- Lower leg of a sliding door's frame. The door stands upright, then bends 45° inward at a knee; this leg runs from the knee down to the roller.
- Datum: the knee, where the axes of upright and leg meet; lengths run down the leg.
- Upright: 40 mm square slotted profile, mitred to match. A steel strap on the side joins the two, with M8 screws at 16 and 52 mm.
- A cross bar of the same profile meets the leg's side at 450 mm, drawn up by one M8 screw along its axis.
- The roller's block sits on the leg's rear face, with M6 screws at 365 and 395 mm.
- Each leg carries half of a 20 kg door. The roller stands 376 mm behind the upright.
- Two doors with two legs each: 100 pieces a year.

The upright is 40 mm slotted profile, so the leg is too: the faces meet cleanly at the knee, and bar, strap and block all find flat sides. It is sawn from the aluminium section and anodised after drilling, with a 22.5° mitre at the top and a square end at 490 mm.

Half the door is about 100 N, which at 376 mm bends the knee with 38 N m. The two strap screws, 36 mm apart, take that as a pair of forces of about 1 kN each. The mitre itself carries no screw.

For the cross bar the M8 hole is counterbored 12 mm deep, down to the slot's floor, so the head bears on solid metal and lies below the surface. It is cut from both sides, which lets one piece serve left and right of either door. At 100 a year a drilling jig pays for itself.

The part in build123d (millimetres):

```python
"""Door strut."""

import math
from build123d import *

RIGHT, BACK, UP = Vector(1, 0, 0), Vector(0, 1, 0), Vector(0, 0, 1)
SIDES = (-1, 1)
UNDER = (Align.CENTER, Align.CENTER, Align.MAX)
CLEAR = {3: 3.2, 4: 4.5, 5: 5.5, 6: 6.6, 8: 9, 10: 11, 12: 13.5}
SUNK = {4: 8.5, 5: 9.5, 6: 11, 8: 14.5, 10: 17.5, 12: 20}
PROFILE = 40
SLOT_DEPTH = 12
KNEE_ANGLE = 45
STRUT_L = 490
STRUT_RAIL = 450
KNEE_HOLES = (16, 52)
ROLLER_BLOCK_HOLES = (365, 395)


def at(origin, z=UP, x=None):
    """A place whose z axis, and x axis if given, point those ways."""
    return Plane(Vector(origin), x_dir=x or (BACK if abs(Vector(z).X) > 0.9 else RIGHT), z_dir=z).location


def drill(d, depth, spots, out=UP):
    with Locations(*[at(spot, out) for spot in spots]):
        Cylinder(d / 2, depth, align=UNDER, mode=Mode.SUBTRACT)


def counterbore(d, sink, depth, spots, out=UP):
    drill(CLEAR[d], depth, spots, out)
    drill(SUNK[d], sink, spots, out)


def outline(*corners, mode=Mode.ADD):
    area = sum(a[0] * b[1] - b[0] * a[1] for a, b in zip(corners, corners[1:] + corners[:1]))
    Polygon(*(corners if area > 0 else corners[::-1]), align=None, mode=mode)


def mitre(through, outward):
    split(bisect_by=Plane(Vector(through), z_dir=outward), keep=Keep.BOTTOM)


PROFILE_SIDE = [(-18, -20), (-4.1, -20), (-4.1, -16), (-10, -16), (-10, -13.5), (-4.5, -8), (4.5, -8), (10, -13.5), (10, -16), (4.1, -16), (4.1, -20), (18, -20), (19.4, -19.4)]
DOOR_PROFILE = [p for c, s in ((1, 0), (0, 1), (-1, 0), (0, -1)) for p in [(x * c - y * s, x * s + y * c) for x, y in PROFILE_SIDE]]
KNEE_SLANT = math.tan(math.radians(KNEE_ANGLE / 2))


def rail_joints(heights):
    """Each rail is drawn up by a screw that is sunk to the floor of the slot; the bar serves either door."""
    for s in SIDES:
        counterbore(8, SLOT_DEPTH, PROFILE / 2, [(s * PROFILE / 2, 0, z) for z in heights], RIGHT * s)


with BuildPart() as bar:
    with BuildSketch(Plane.XY.offset(-STRUT_L)):
        outline(*DOOR_PROFILE)
    extrude(amount=STRUT_L + PROFILE)
    mitre((0, 0, 0), (0, KNEE_SLANT, 1))
    rail_joints([-STRUT_RAIL])
    drill(8, PROFILE, [(PROFILE / 2, 0, -z) for z in KNEE_HOLES], RIGHT)
    drill(6, PROFILE, [(0, PROFILE / 2, -z) for z in ROLLER_BLOCK_HOLES], BACK)

result = bar.part
```
